Right half of a sealed sensor head, IP65, 20 a year. It encloses a laser scanner that looks into an open slot in the head's middle. Origin: the turning axis on the head's underside; right is minus x, y to the rear.

- Slot face at x = -8; outer side plate at x = -76, with screws at (y, z) = (-31.5, 9), (37.8, 9.2) and (37.8, 56.8).
- Base plate below z = 5, with screws at (x, y) = (-42, -32), (-20, 38) and (-58, 38).
- Front plate on a plane leaning back 12°, which meets z = 0 at y = -38.9. Screws at x = -23.5 and -60.5, z = 12.2; a 2 mm locating pin at x = -73, z = 12.7. All screws are M3.
- Scanner: 50 mm square with 5 mm corner radii, about y = 0, z = 33, from x = -60 to -16, put in from the side. Its 40 mm cap passes into the slot. A 5 mm foam ring, 49 mm outside, seals round the cap.
- A 9.9 mm lead tube crosses the slot at y = 35, z = 33 and ends at x = -11.6, sealed by an O-ring for a 10 mm bore.
- The head ends at y = 42 and z = 61.

The scanner fills the height: 50 mm in the 56 mm between base and top. I therefore mill a thin case from one billet of 6061, open to the front and to the outer side, with no seams of its own. A 2.5 mm floor and a 2 mm roof leave the scanner 0.5 and 1 mm. The rear wall is 2 mm.

The slot wall is thicker, 4.5 mm, because it seals twice. It squeezes the foam ring to 3.5 mm round a 41 mm hole. It also holds a seat for the lead tube, 10 mm across and 3.7 mm deep, with a 7 mm hole behind it for the leads.

Screws need metal that such walls lack. A solid sill along the lower front edge takes the front plate's screws and pin, one base screw and one side screw. At the back, 16 mm corner radii leave enough for the others. A 16 mm cutter clears the case to its full depth, and a 14 mm one finishes the corner behind the sill to a radius of 7.5 mm. With 8.5 mm the larger cutter could do it all, but this corner would clear the scanner's by only 0.15 mm, and tolerances of 0.2 mm on sill and floor can use that up. With 7.5 mm it clears by 0.4 mm, and still by almost 0.2 mm when both are at their worst. The M3 threads are 5.8 mm deep and blind, so they do not leak.

CAD program (CadQuery, mm):

```python
"""Laser housing."""

import math
import cadquery as cq

PITCH = {2.5: 0.45, 3: 0.5, 4: 0.7, 5: 0.8}  # ISO metric coarse
SHORT_THREAD = 5.8  # M3 in the walls of the head
LEAD_IN = 0.5
PRESS_FIT = 0.02  # taken off a seat that is pressed into; half of it for small pins and bearings
LASER_HOLE_D = 41
HEAD_HALF = 79
HEAD_DEPTH = 42  # each way
HEAD_H = 61
HEAD_LEAN = 12
BASE_T = 5
SLOT_HALF = 8
SIDE_T = 3
FACE_T = 3
FACE_X = (SLOT_HALF + HEAD_HALF - SIDE_T) / 2
FACE_SCREWS = [(-18.5, 8), (18.5, 8)]
FACE_PIN = (31, 8.5)
FACE_PIN_D = 2
FACE_PIN_SEAT = FACE_PIN_D - PRESS_FIT / 2
FACE_PIN_L = 6
CASE_WALL = 2
CASE_FLOOR = 2.5
CASE_INNER_WALL = 4.5
CASE_SILL = (-27, 18)
CASE_CORNERS = (7.5, 16)  # behind the sill, where it clears the scanner's corner by 0.4, and at the back
SIDE_SCREWS = [(-31.5, 9), (37.8, 9.2), (37.8, 56.8)]
BASE_SCREWS = [(42, -32), (20, 38), (58, 38)]
TUBE_AT = (35, 33)  # y, z of the tube that takes the camera leads across the slot
TUBE_SEAT = (10, 3.7)  # diameter, depth
TUBE_BORE = 6.5
SCAN_Z = 33


def sin(angle):
    return math.sin(math.radians(angle))


def cos(angle):
    return math.cos(math.radians(angle))


def tan(angle):
    return math.tan(math.radians(angle))


FACE = cq.Plane(
    origin=(0, BASE_T * tan(HEAD_LEAN) - HEAD_DEPTH, BASE_T),
    xDir=(1, 0, 0),
    normal=(0, -cos(HEAD_LEAN), sin(HEAD_LEAN)),
)


def holes(plane, points, d, depth):
    """Drills that go down from a plane whose normal points out of the work."""
    return cq.Workplane(plane).pushPoints(points).circle(d / 2).extrude(-depth)


def tapped(plane, points, d, depth):
    """Blind threads, with the tap drill's run-out under them."""
    run_out = holes(plane, points, d - PITCH[d], depth + 2 * PITCH[d])
    return holes(plane, points, d, depth).union(run_out)


def face_y(z, behind=0):
    """The head's leaning face at height z, or a plane so far behind it."""
    return z * tan(HEAD_LEAN) - HEAD_DEPTH + behind / cos(HEAD_LEAN)


# The housing is drawn on the head's left, at plus x, open to the front and to its outer end; it is mirrored to the right at the end.
outer, (sill_y, sill_z) = HEAD_HALF - SIDE_T, CASE_SILL
floor, roof, rear = BASE_T + CASE_FLOOR, HEAD_H - CASE_WALL, HEAD_DEPTH - CASE_WALL

case = (
    cq.Workplane("YZ", origin=(SLOT_HALF, 0, 0))
    .polyline([
        (face_y(BASE_T, FACE_T), BASE_T),
        (HEAD_DEPTH, BASE_T),
        (HEAD_DEPTH, HEAD_H),
        (face_y(HEAD_H, FACE_T), HEAD_H),
    ])
    .close()
    .extrude(outer - SLOT_HALF)
    .edges(">Y and >Z")
    .fillet(1.5)
)

room = (
    cq.Workplane("YZ", origin=(SLOT_HALF + CASE_INNER_WALL, 0, 0))
    .polyline([
        (sill_y, floor),
        (rear, floor),
        (rear, roof),
        (-HEAD_DEPTH, roof),
        (-HEAD_DEPTH, sill_z),
        (sill_y, sill_z),
    ])
    .close()
    .extrude(outer - SLOT_HALF - CASE_INNER_WALL)
    .edges("|X and <Z")
    .edges("<Y")
    .fillet(CASE_CORNERS[0])
    .edges("|X and >Y")
    .fillet(CASE_CORNERS[1])
)
case = case.cut(room)

# Screws and pin
side = cq.Plane(origin=(outer, 0, 0), xDir=(0, 1, 0), normal=(1, 0, 0))
base = cq.Plane(origin=(0, 0, BASE_T), xDir=(1, 0, 0), normal=(0, 0, -1))  # its y runs to minus y
front = cq.Workplane(FACE).workplane(offset=-FACE_T).plane
case = (
    case.cut(tapped(side, SIDE_SCREWS, 3, SHORT_THREAD))
    .cut(tapped(base, [(x, -y) for x, y in BASE_SCREWS], 3, SHORT_THREAD))
    .cut(tapped(front, [(FACE_X + u, v) for u, v in FACE_SCREWS], 3, SHORT_THREAD))
    .cut(holes(front, [(FACE_X + FACE_PIN[0], FACE_PIN[1])], FACE_PIN_SEAT, FACE_PIN_L / 2))
)

# Tube seat with its lead-in and bore, and the laser's hole
tube_at = (SLOT_HALF, *TUBE_AT)
tube_r = TUBE_SEAT[0] / 2
lead_in = cq.Solid.makeCone(tube_r + LEAD_IN, tube_r, LEAD_IN, cq.Vector(*tube_at), cq.Vector(1, 0, 0))
case = (
    case.cut(cq.Workplane("YZ", origin=tube_at).circle(tube_r).extrude(TUBE_SEAT[1]))
    .cut(cq.Workplane(obj=lead_in))
    .cut(cq.Workplane("YZ", origin=tube_at).circle((TUBE_BORE + 0.5) / 2).extrude(CASE_INNER_WALL))
    .cut(cq.Workplane("YZ", origin=(SLOT_HALF, 0, SCAN_Z)).circle(LASER_HOLE_D / 2).extrude(CASE_INNER_WALL))
)

result = case.mirror("YZ")
```
